- Job: last food surface of a folding maki former. Nori lies on it; then it folds over as the roof and tucks the sheet's edge in.
- Datum: middle of its hinge line, in the food face; y toward the free edge, z up.
- Seat: flat steel at z -9, with a 6.1 hole at (0, 10) and two 3 mm pins at (±90, 10), 2.5 high.
- Clips, 11 wide at y 10: 4.2 of height under each finger, fingers from x ±108.5 outward, legs at x ±117.
- The next plate ends at y -0.3. Closed, a wall stands 22 from the hinge line.
- The roll is 22 high, its nori 190 long. It presses with 90 N.
- Comes off without tools for washing and goes back up to 40 K warmer than its seat.
- Food contact. 200 a year.

It must lock without tools and still fit when hot. I mill it from white acetal, since a mould won't pay at 200 a year.

The food face is 210 mm long, 10 beyond the nori at each end. Tongues 4 mm thick go under the clips with 0.2 of play.

Two grooves underneath, open at the hinge edge, let the plate slide in over the pins. It is then pushed 3 mm to the left. The pins end up in 3.2 mm pockets, which hold the plate along the deck, and a cone 1.2 mm high drops into the 6.1 hole.

Locked, the tongues end at x ±113.5, 3.5 mm short of the clips' legs. While the plate slides in, 3 mm to the right, 1.25 mm is left there: 0.5 mm, and the pins' side play of 0.75 mm in the grooves. At 40 K the plate grows 0.9 mm from the left pin to the right tongue's end, so about 0.35 mm stays free. Tongues 0.5 mm longer would have only the side play, which growth uses up at about 33 K; at 40 K they would be 0.15 mm too long.

The free edge is at 21, 1 mm off the wall, and has a lip 4.5 high to tuck the nori.

The model, in CadQuery:

```python
"""Rear plate."""

import cadquery as cq
from math import radians, tan

PITCH = 22
PLATE_LENGTH = 210
PLATE_T = 9
FRONT_EDGE = -53
FRONT_SEAM = 0.7
SEAM = 0.3  # from a hinge line to the plate beside it
REAR_EDGE = 21
LIP_H, LIP_W, LIP_R = 4.5, 2, 3
TONGUE_X, TONGUE_T, TONGUE_INSET, TONGUE_R = 113.5, 4, 1.5, 2  # short enough to slide in 40 K warmer than the seat
TONGUE_CHAMFER = 1  # clears the inside of the clip's bend
LAND, UNDERCUT = 7.5, 30  # upright part of a long edge; below it the edge falls back by this angle
FRONT_LAND, FRONT_REBATE = 2, 1.5
PLATE_SHIFT = 3
PLATE_PIN_X = 90
WAY_W, WAY_DEPTH, WAY_R, POCKET_W, POCKET_SPARE = 4.5, 3, 1.5, 3.2, 1  # groove and pocket under the plate
PIP_D = 6
PIP_H = 1.2
PIP_RAMP = 30
FRONT_CLIP_Y, NARROW_CLIP_Y, REAR_CLIP_Y = -24, PITCH / 2, 10
SIDES = (1, -1)


def both(x, y):
    return [(side * x, y) for side in SIDES]


def outline(*corners):
    """A polygon through (u, v) or (u, v, corner radius)."""
    points = [c[:2] for c in corners]
    sketch = cq.Sketch().polygon(points + points[:1])
    for c in corners:
        if len(c) == 3:
            sketch = sketch.vertices(cq.selectors.NearestToPointSelector((*c[:2], 0))).fillet(c[2]).reset()
    return sketch


PLATES = {
    "front": dict(span=(FRONT_EDGE, -FRONT_SEAM), lock=FRONT_CLIP_Y),
    "narrow": dict(span=(SEAM, PITCH - SEAM), lock=NARROW_CLIP_Y),
    "rear": dict(span=(SEAM, REAR_EDGE), lock=REAR_CLIP_Y),
}
WAY_XS = [side * PLATE_PIN_X - PLATE_SHIFT for side in SIDES]
POCKET_L = PLATE_SHIFT + POCKET_SPARE  # from the groove's middle to the middle of the pocket's round end
FALL_BACK = (PLATE_T - LAND) * tan(radians(UNDERCUT))


def tongue_notches(kind):
    """Middle lines of the two notches that narrow each tongue."""
    front, rear = PLATES[kind]["span"]
    front += FRONT_REBATE if kind == "front" else 0
    return front + TONGUE_INSET - TONGUE_R, rear - TONGUE_INSET + TONGUE_R


def way_span(kind):
    """A narrow plate's grooves run through; an outer plate's end at the pockets and stop it there."""
    (front, rear), lock = PLATES[kind].values()
    return lock - POCKET_W / 2 if kind == "front" else front - WAY_W, lock + POCKET_W / 2 if kind == "rear" else rear + WAY_W


kind = "rear"

(front, rear), lock = PLATES[kind].values()
way_front, way_rear = way_span(kind)
lip = [(rear, LIP_H), (rear - LIP_W, LIP_H), (rear - LIP_W, 0, LIP_R)] if kind == "rear" else [(rear, 0)]
nose = [(front, -LAND), (front + FALL_BACK, -PLATE_T)]
if kind == "front":
    nose = [(front, -FRONT_LAND), (front + FRONT_REBATE, -FRONT_LAND), (front + FRONT_REBATE, -PLATE_T)]
section = outline((front, 0), *nose, (rear - FALL_BACK, -PLATE_T), (rear, -LAND), *lip)
plate = cq.Workplane("YZ").placeSketch(section).extrude(TONGUE_X, both=True)

above_tongues = (
    cq.Workplane("XY")
    .workplane(offset=TONGUE_T - PLATE_T)
    .pushPoints(both((TONGUE_X + PLATE_LENGTH / 2) / 2, (front + rear) / 2))
    .rect(TONGUE_X - PLATE_LENGTH / 2, rear - front)
    .extrude(PLATE_T + LIP_H)
)
plate = plate.cut(above_tongues)
plate = plate.faces("<X or >X").edges("|Y").edges(">Z").chamfer(TONGUE_CHAMFER)

notches = (
    cq.Workplane("XY")
    .pushPoints([p for y in tongue_notches(kind) for p in both(TONGUE_X, y)])
    .slot2D(2 * TONGUE_X - PLATE_LENGTH, 2 * TONGUE_R)
    .extrude(-PLATE_T)
)
plate = plate.cut(notches)

underside = cq.Workplane("XY").workplane(offset=-PLATE_T)
ways = (
    underside.pushPoints([(x, (way_front + way_rear) / 2) for x in WAY_XS])
    .rect(WAY_W, way_rear - way_front)
    .extrude(WAY_DEPTH)
    .edges("|Z")
    .fillet(WAY_R)
)
pockets = (
    underside.pushPoints([(x + POCKET_L / 2, lock) for x in WAY_XS])
    .slot2D(POCKET_L + POCKET_W, POCKET_W)
    .extrude(WAY_DEPTH)
)
plate = plate.cut(ways.union(pockets))

pip = cq.Solid.makeCone(
    PIP_D / 2,
    PIP_D / 2 - PIP_H / tan(radians(PIP_RAMP)),
    PIP_H,
    cq.Vector(0, lock, -PLATE_T),
    cq.Vector(0, 0, -1),
)
result = plate.union(cq.Workplane(obj=pip))
```
